Inside a robot's wrist, a short hollow shaft carries a bevel pinion and takes its drive from a long tube shaft that grows with heat. Positions run forward from the rear face of its rear bearing, in mm.

- Bearings: 50 x 72 x 12 at 0, and 35 x 72 x 17 at 120. Their inner rings are 58 and 48 across. A sleeve of 62 bore lies between them.
- Pinion: bore 30, its shim's back at 137, key 6 x 14.
- Tube shaft: external spline, module 1.25, 28 teeth, standing from 2 to 27. It must slide.
- A second shaft turns inside at its own speed: 22 thick up to 55, then 17, in needle cups 23 x 12 at 55 and 154.
- A thrust bearing runs on the front end, at 166.

Peak torque 63 N m, up to 1,720 rpm, greased. 200 a year.

This is a stepped sleeve, large where the spline is and small where the pinion is. I turn it from 42CrMo4, bore it from both ends, slot the spline and grind the seats.

Shoulders of 54 and 42 mm, both between the two bearings, locate them. Both stay below the inner rings' outsides, so they don't touch the outer rings.

The spline socket is slotted from the rear with a form tool, gap by gap, with a relief of 39 at its front end, 6 long, where the tool runs out. A broach would have to pass right through, and the bore ahead is too narrow for it. The tube shaft ends short of that relief, so it can grow without pushing the pinion.

Forward of this the bore steps down to 26, then 19 between the needle cups. The tight spot is the pinion's keyway: its floor leaves 2 mm over the 19 bore. Even a plain tube of 23 over 19 would see only 49 MPa of shear at 63 N m. The keyway ends 2 mm before the front cup.

The model, in CadQuery:

```python
"""Middle stub. z runs forward from the robot's elbow, axis 3: the brief's 0 lies at z = 1025."""

import math
import cadquery as cq

FOREARM_LENGTH = 1230  # axis 3 to the wrist centre
KEYS = {6: (14, 3.5, 2.8)}  # DIN 6885 A by width: length, depth in the shaft, depth in the hub
PRESS = 0.014  # a seat for a hub or a bearing is this much over its size
LEAD_IN = 0.5


def polar(radius, angle):
    return radius * math.cos(math.radians(angle)), radius * math.sin(math.radians(angle))


# deep groove ball bearings to ISO 15: bore, outer, width
B6207 = (35, 72, 17)
B6910 = (50, 72, 12)
SPIGOT = 4  # height of a carrier's spigot
STEM_FACE = 1020
MIDDLE_SHAFT_Z, MIDDLE_TUBE = (150, 1052), (40, 26)
CORE_SHAFT_Z = (93, 1060)
STEM_BEARING_Z = -85
SLEEVE_END = 32
BEVEL_5_BACK, BEVEL_6_BACK = (68, 44), (35, SLEEVE_END)  # from the cones' apex to the shoulders behind pinion and wheel


def broken(points, edge=LEAD_IN):
    """A turned profile (radius, z), anticlockwise, with a lead-in chamfer on each square outside corner."""
    out = []
    for a, b, c in zip(points[-1:] + points[:-1], points, points[1:] + points[:1]):
        corner = cq.Vector(*b)
        before, after = corner - cq.Vector(*a), cq.Vector(*c) - corner
        square = abs(before.dot(after)) < 1e-6 and before.cross(after).z > 0
        if square and min(before.Length, after.Length) > 2 * edge:
            out += [(corner - before.normalized() * edge).toTuple()[:2], (corner + after.normalized() * edge).toTuple()[:2]]
        else:
            out.append(b)
    return out


def steps(outside, inside):
    """The profile of a stepped round piece from (diameter, from, to) rows that rise along z."""
    bore = [(d / 2, z) for d, a, b in inside for z in (a, b)]
    return broken([(d / 2, z) for d, a, b in outside for z in (a, b)] + bore[::-1])


def keyseat(d, z, width):
    """A closed keyway in a shaft along z, on its +x side."""
    length, depth, _ = KEYS[width]
    return cq.Workplane("YZ", origin=(d / 2 - depth, 0, z)).slot2D(length, width, 90).extrude(depth + 1)


def spline_socket(module, teeth):
    """The section of a slotted socket for a hobbed spline: its straight flanks touch the teeth on the pitch circle."""
    pitch, half = module * teeth / 2, 90 / teeth
    points = []
    for k in range(teeth):
        turn = 360 * k / teeth
        for side, height in ((-1, -1.1 * module), (-1, 1.15 * module), (1, 1.15 * module), (1, -1.1 * module)):
            x, y = polar(pitch, turn + side * half)
            dx, dy = polar(height / math.cos(math.radians(20)), turn + side * (half - 20))
            points.append((round(x + dx, 3), round(y + dy, 3)))
    return points


NEEDLE = (17, 23, 12)
THRUST = (17, 30, 4)
BEVEL_BORES = {"pinion 5": 30}
STUB_SHIM = (62, B6910[1] - 0.2, 1)  # between reducer 4's spigot and the stub's bearings: it is peeled until they have 0.05 of end float
MIDDLE_SPLINE = (1.25, 28)
STEM_SHOULDER = FOREARM_LENGTH + STEM_BEARING_Z
CORE_TIP = FOREARM_LENGTH - BEVEL_6_BACK[0]
STUB_Z, PINION_5_BACK = (STEM_FACE + SPIGOT + STUB_SHIM[2], CORE_TIP - THRUST[2]), FOREARM_LENGTH - BEVEL_5_BACK[0]
CORE_NECK = (12.3, CORE_SHAFT_Z[1], CORE_SHAFT_Z[1] + 16)
STUB_RELIEF = (39, MIDDLE_SHAFT_Z[1] + 2, MIDDLE_SHAFT_Z[1] + 8)
NEEDLE_Z = (CORE_NECK[2] + 4, STUB_Z[1] - NEEDLE[2])
MIDDLE_STUB_PROFILE = steps(
    [
        (B6910[0] + PRESS, STUB_Z[0], STUB_Z[0] + B6910[2]),
        (54, STUB_Z[0] + B6910[2], STUB_Z[0] + 42),
        (42, STUB_Z[0] + 42, STEM_SHOULDER),
        (B6207[0] + PRESS, STEM_SHOULDER, PINION_5_BACK - 0.5),
        (BEVEL_BORES["pinion 5"] + PRESS, PINION_5_BACK - 0.5, STUB_Z[1]),
    ],
    [
        (MIDDLE_SPLINE[0] * (MIDDLE_SPLINE[1] - 2), STUB_Z[0], STUB_RELIEF[2]),
        (MIDDLE_TUBE[1], STUB_RELIEF[2], NEEDLE_Z[0]),
        (NEEDLE[1] - PRESS, NEEDLE_Z[0], NEEDLE_Z[0] + NEEDLE[2]),
        (19, NEEDLE_Z[0] + NEEDLE[2], NEEDLE_Z[1]),
        (NEEDLE[1] - PRESS, NEEDLE_Z[1], STUB_Z[1]),
    ],
)
SHAFT_KEYS = {"middle stub": (BEVEL_BORES["pinion 5"], PINION_5_BACK + 8, 6)}  # seat, place, width

relief = cq.Workplane("XY", origin=(0, 0, STUB_RELIEF[1])).circle(STUB_RELIEF[0] / 2).extrude(STUB_RELIEF[2] - STUB_RELIEF[1])
socket = (
    cq.Workplane("XY", origin=(0, 0, STUB_Z[0]))
    .polyline(spline_socket(*MIDDLE_SPLINE))
    .close()
    .extrude(STUB_RELIEF[1] + 1 - STUB_Z[0])
)

stub = (
    cq.Workplane("XZ")
    .polyline(MIDDLE_STUB_PROFILE)
    .close()
    .revolve(360, (0, 0, 0), (0, 1, 0))
    .cut(keyseat(*SHAFT_KEYS["middle stub"]))
    .cut(relief)
    .cut(socket)
)

result = stub
```
